This is the side of a round basket that holds flasks and bottles in a steam steriliser. Steam has to reach the load from all round, and air and water have to get out. Heights are from the top of the basket's floor, a disc of 270 mm with sixty 16 mm holes, which let out air and water. A flat ring, 270 mm outside and 250 inside, closes the basket, with its underside at 182.5 mm. Floor and ring are joined to the wall for good. A 5 mm wire handle pivots across the full diameter at 178.5 mm. Its ends pass out through the wall, and it has to go in before the ring is fixed. The basket weighs 14 N and carries 60 N. When lifted, the handle pulls up on the ring; when stacked, a second full basket stands on it. The chamber's bore is 300 mm. Conditions are saturated steam up to 134 °C. Two baskets per machine make 1200 walls a year.

The wall is a strip of 1 mm 304 stainless, laser cut flat with all its openings, rolled to 270 mm outside and seam welded. It matches the edges of floor and ring, and leaves 15 mm all round in the chamber.

Three rows of 24 upright slots, 40 × 14 mm, open about a quarter of the surface to steam. The lowest begin 11 mm above the floor, which leaves a plain band for the weld. Between neighbouring slots stand webs about 21 mm wide. A full basket on top loads them with only 74 / (24 × 21) = 0.15 MPa on average, so thicker sheet would just add weight to lift.

Two notches, 6 mm wide and 6.5 deep, take the handle. They are open at the top, so the wire drops in and the ring then closes them. They lie above webs, not above slots, so the pull of the handle runs straight down into solid metal. The seam also lies in a web.

The part in CadQuery (millimetres):

```python
"""Basket wall. The ends of the handle (bail) pass two notches, which the ring (ledge) closes.

z = 0 is the underside of the 1 mm floor, so heights here are 1 mm more than from the floor's top.
"""

import cadquery as cq

BASKET_R, BASKET_H, BASKET_T, BASKET_SLOT, BASKET_SLOTS, BASKET_ROWS = 135, 185, 1, (40, 14), 24, (32, 82, 132)
WIRE_D = 5
BAIL_Z = 179.5
BAIL_END = 141
LEDGE_T = 1.5

wall = (
    cq.Workplane("XY", origin=(0, 0, BASKET_T))
    .circle(BASKET_R)
    .circle(BASKET_R - BASKET_T)
    .extrude(BASKET_H - LEDGE_T - BASKET_T)
)

bail_slots = cq.Workplane("XY", origin=(0, 0, BAIL_Z - WIRE_D / 2)).box(
    2 * BAIL_END, WIRE_D + 1, BASKET_H, centered=(True, True, False)
)
wall = wall.cut(bail_slots)

column = (
    cq.Workplane("YZ", origin=(BASKET_R, 0, 0))
    .pushPoints([(0, z) for z in BASKET_ROWS])
    .slot2D(*BASKET_SLOT, angle=90)
    .extrude(-3 * BASKET_T)
)
for i in range(BASKET_SLOTS):
    wall = wall.cut(column.rotate((0, 0, 0), (0, 0, 1), (i + 0.5) * 360 / BASKET_SLOTS))

result = wall
```
